In a coil tester, a 20 mm steel plunger moves a plastic plate that carries spring contacts. This part sits between them. The plunger's end is flat with an M8 thread, and the plate's top face must hang 10 mm below it. The plate is acrylic, 10 mm thick, with a 12 mm bore on the plunger's axis and a short radial slot 2.53 mm wide, 9.5 mm in front of the axis, for a 2.5 mm dowel. One M8 screw from below, tightened to 12 N m, holds everything, and the acrylic must not carry its force. A 2.5 mm rubber ring under the plate needs a gap of 2 mm. The contacts push up with 13 N at most. Keep within 15 mm of the axis. Five are made a year.

The screw's force has to bypass the plastic, so a spigot runs through the plate and meets the washer. It is 12 mm long: 10 for the plate and 2 for the rubber ring.

At 12 N m an M8 screw pulls about 7.5 kN. The spigot is 11.95 mm outside and 8.4 inside, and with its edge broken about 46 mm² bears, so it sees roughly 160 MPa. That calls for steel; I take free-cutting bar, turned and zinc plated.

The body is 26 mm across and 10 mm high. At its lower end a flange 28 mm across and 1.5 mm thick gives the plate a wider seat. Flange face and spigot are turned in one cut, and the upper face, which meets the plunger, is then faced parallel to the flange, so the plate hangs square.

The dowel hole is reamed to 2.48 mm for a press fit, 9.5 mm from the axis. That leaves 2.3 mm of steel between it and the spigot's root.

CAD program (CadQuery, mm):

```python
"""Collar. z = 0 is the plate's top face, 10 mm below the plunger's end; the spigot points down, and -Y is the front."""

import cadquery as cq

WASHER = {3: (3.2, 7, 0.5), 4: (4.3, 9, 0.8), 5: (5.3, 10, 1), 6: (6.4, 12, 1.6), 8: (8.4, 18, 1.6)}
LEAD_IN, EDGE_BREAK = 0.5, 0.3
DOWEL_D = 2.5
DOWEL_AT = 9.5
DOWEL_PRESS = 0.02
COLLAR_D, COLLAR_H, COLLAR_FLANGE_D, COLLAR_FLANGE_H = 26, 10, 28, 1.5
HEAD_BORE, SPIGOT_PLAY, SPIGOT_L = 12, 0.05, 12  # the collar's spigot stands out below the plate and takes the screw's force

flange = cq.Workplane("XY").circle(COLLAR_FLANGE_D / 2).extrude(COLLAR_FLANGE_H)
spigot = (
    cq.Workplane("XY")
    .circle((HEAD_BORE - SPIGOT_PLAY) / 2)
    .extrude(-SPIGOT_L)
    .faces("<Z")
    .edges()
    .chamfer(EDGE_BREAK)
)

collar = (
    cq.Workplane("XY")
    .circle(COLLAR_D / 2)
    .extrude(COLLAR_H)
    .faces(">Z")
    .edges()
    .chamfer(LEAD_IN)
    .union(flange)
    .union(spigot)
    .faces(">Z")
    .workplane(origin=(0, 0, 0))
    .hole(WASHER[8][0])
    .faces(">Z")
    .workplane(origin=(0, -DOWEL_AT, 0))
    .hole(DOWEL_D - DOWEL_PRESS)
)

result = collar
```
